Each knee of a walking exoskeleton has four pivots where a link turns on a plate. One pin design is to serve all of them: eight per product, 800 a year.

Going outward from the bottom of the pin's seat in the plate:
- Seat: 10 mm bore, 3.5 mm deep.
- Bush flange, 1 mm thick and 18 mm across. The bush has a 10 mm bore and is pressed into the link.
- Link, 8 mm thick.
- Thrust washer, 1 mm thick and 18 mm across, which the pin must retain.

An M5 screw comes through the plate from behind and draws the pin into its seat. Depending on the pivot, it reaches up to 14.5 mm into the pin. The pin must be held still from its outer end while the screw is tightened, and the link must still turn freely afterwards. The link pulls sideways with up to 230 N. The joint runs dry in rain and mud, and the outside should be low and smooth.

The stack adds up to 3.5 + 1 + 8 + 1 = 13.5 mm. I make the shank 13.65 mm long, so the screw clamps the pin against the bottom of its seat and leaves the link 0.15 mm of end play.

Strength is no issue. The pull acts 5 mm from the plate, and 230 × 5 = 1,150 N mm on the hollow section gives about 13 MPa. Free-machining 303 stainless is enough and resists the wet. It is turned from bar and blackened.

The shank is 9.98 mm, to run in the bush and enter the seat. The head is 18 mm across, to cover the washer, and only 1.5 mm thick. The M5 thread goes right through, because the longest screw ends 0.85 mm beyond the shank, inside the head.

A head this thin has no room for a hexagon. Two 2 mm holes, 7 mm either side of the axis, take a pin spanner. Chamfers of 0.5 mm guide the pin in and take the edge off the head.

The part in OpenSCAD (millimetres):

```openscad
// Knee pin.

$fn = 96;

SHAFT_HEAD_T = 1.5;
KNEE_PIN_FIT = 0.02;
PIN_CHAMFER = 0.5;
SPANNER_D = 2;
KNEE_SPANNER = [7, 2];  // reach, depth
KNEE_LINK_T = 8;
KNEE_PIN = 10;
KNEE_SEAT = 3.5;
KNEE_HEAD = 18;
KNEE_SCREW = 5;
FLANGE_T = 1;
END_PLAY = 0.15;
KNEE_PIN_L = KNEE_SEAT + 2 * FLANGE_T + KNEE_LINK_T + END_PLAY;

eps = 0.5;

// Cuts a hole downwards from this place.
module drill(at, d, depth) {
    translate(at - [0, 0, depth])
        cylinder(d = d, h = depth + eps);
}

// Its head stands on z = 0.
module headed_pin(head, shank, length) {
    c = PIN_CHAMFER;
    t = SHAFT_HEAD_T;
    rotate_extrude()
        polygon([
            [0, t],
            [head / 2 - c, t],
            [head / 2, t - c],
            [head / 2, 0],
            [shank / 2, 0],
            [shank / 2, c - length],
            [shank / 2 - c, -length],
            [0, -length]
        ]);
}

// They hold a headed pin while its screw is turned.
module spanner_holes(reach, depth) {
    for (way = [-1, 1])
        drill([way * reach, 0, SHAFT_HEAD_T], SPANNER_D, depth);
}

difference() {
    headed_pin(KNEE_HEAD, KNEE_PIN - KNEE_PIN_FIT, KNEE_PIN_L);
    drill([0, 0, SHAFT_HEAD_T], KNEE_SCREW, KNEE_PIN_L + 2);
    spanner_holes(KNEE_SPANNER[0], KNEE_SPANNER[1]);
}
```
